A toy car's bonnet needs a dark, glossy windscreen, 100,000 a year. It sits on a flat ABS ledge inside a raised frame. Measured from the middle of the rear edge, the recess is 12.45 mm wide to each side at the rear, 11.95 at 11.4 mm ahead and 6.45 at the front, 19 mm ahead; the frame's top stands 6.3 mm above the ledge at the rear corners and 2.3 at the front corners, and should stay slightly proud of the screen. The frame is open at the rear, where another piece hides the screen's edge; it stands 0.4 mm behind that edge at the ledge and 0.7 at the top. A child's hand may press on the middle with 25 N.

Black ABS gives the gloss straight from a polished mould, and it can be solvent-cemented to the ABS ledge, so the screen needs no clips or screws.

The outline follows the recess with 0.05 mm of room a side. I make the top part of a sphere of 45 mm radius. It rises from 1.8 mm at the front corners to 5.9 at the rear ones, about 0.4 mm under the frame, and to 7.6 mm in the middle of the rear edge.

Solid, it would sink as it cools, so it is hollow from below with walls of 1.15 mm. The rim stands on the ledge all round: about 79 mm of edge, which spreads 25 N to some 0.3 MPa. The roof bends more: even a flat disc of 12 mm radius and 1.15 mm thick, loose at its edge, would see about 20 MPa under a fingertip 10 mm wide, half of what ABS bears, and the dome is stiffer. The sides lean in by 1° inside and out, so the mould opens straight. The gate goes on the hidden rear edge, trimmed to 0.3 mm at most to clear the piece behind.

The model, in CadQuery:

```python
"""Windscreen. The middle of its rear edge stands on the ledge at (0, -22.8, 47.8); its front points to -y, and z is up."""

import cadquery as cq

INSERT_WALL = 1.15
DRAFT = 1
HOOD_Y = -22.8
SCREEN_PLAN, SCREEN_R, SCREEN_CENTRE = [(6.4, -41.8), (11.9, -34.2), (12.4, HOOD_Y)], 45, (0, -20.5, 10.5)
SCREEN_SEAT_Z = 47.8


def both(points):
    """A half outline, and its mirror image after it."""
    return points + [(-x, y) for x, y in reversed(points)]


def screen_dome(wall=0.0):
    return cq.Workplane("YZ", origin=SCREEN_CENTRE).sphere(SCREEN_R - wall)


def canopy(wall=0.0):
    """The windscreen; with wall, the room under it."""
    start = SCREEN_SEAT_Z - (1 if wall else 0)
    plan = cq.Workplane("XY", origin=(0, 0, start)).polyline(both(SCREEN_PLAN)).close()
    if wall:
        plan = plan.offset2D(-wall, "intersection")
    return plan.extrude(60 - start, taper=DRAFT).intersect(screen_dome(wall))


result = canopy().cut(canopy(INSERT_WALL))
```
